Two ceramic strips sense the gas at the end of a flow meter's 316 stainless stem (10 mm outside, 8 mm bore), and need a permanent guard that lets the flow reach them but takes the knocks when the probe is washed and returned through a 13 mm bore. Below the stem's end face, the pipe's axis lies at 13 mm and its far wall at 31 mm; the strips, 0.7 mm thick and 1.5 mm either side of centre across the flow, end at 14.5 mm, the last 3 mm sensing; their 7.85 mm holder ends at 5 mm, and its two lugs, 1.85 mm wide, 1.5 mm deep and 9.6 mm across, square to the flow, set the guard's angle. Yearly need is 2,000, for oily air or nitrogen at 16 bar and -30 to 80 °C, pushing with under 5 N.

The guard has to shield the strips without shading them. I turn it from 10 mm bar in 316, which resists damp air and washing and welds to the stem. An 8 mm bore leaves a 1 mm wall, so both ends butt flush for a laser weld.

A 6 x 12 mm window is milled straight through along the flow, centred 13 mm down on the pipe's axis. The strips span 3.7 mm, which leaves 1.15 mm of opening on each side. The window's straight flanks run 3 mm above and below the axis, past the whole sensing length.

The closed end ties the two remaining posts together. Its floor is 1.5 mm thick, which keeps about 1 mm of metal behind the 1 mm chamfer that finds the 13 mm bore.

Notches 2 mm wide fit over the lugs, and their 0.15 mm of play allows about 0.9° of turn each way. They are 1.8 mm deep, so the guard lands on the stem and not on the ceramic.

CAD program (CadQuery, mm):

```python
"""Tip guard."""

import cadquery as cq

STEM_D = 10
STEM_Z = 13
TIP_BORE = 8
NOTCH_W = 2
NOTCH_DEEP = 1.8
GUARD_L, GUARD_FLOOR, GUARD_LEAD = 21.5, 1.5, 1
PORT_W, PORT_H = 6, 12  # the guard's window

notch = cq.Workplane("XY").rect(NOTCH_W, 2 * STEM_D).extrude(-NOTCH_DEEP)
port = (
    cq.Workplane("YZ")
    .center(0, -STEM_Z)
    .slot2D(PORT_H, PORT_W, 90)
    .extrude(STEM_D, both=True)
)

guard = (
    cq.Workplane("XY")
    .circle(STEM_D / 2)
    .extrude(-GUARD_L)
    .faces("<Z")
    .edges()
    .chamfer(GUARD_LEAD)
    .faces(">Z")
    .workplane(origin=(0, 0, 0))
    .hole(TIP_BORE, GUARD_L - GUARD_FLOOR)
    .cut(notch)
    .cut(port)
)

result = guard
```
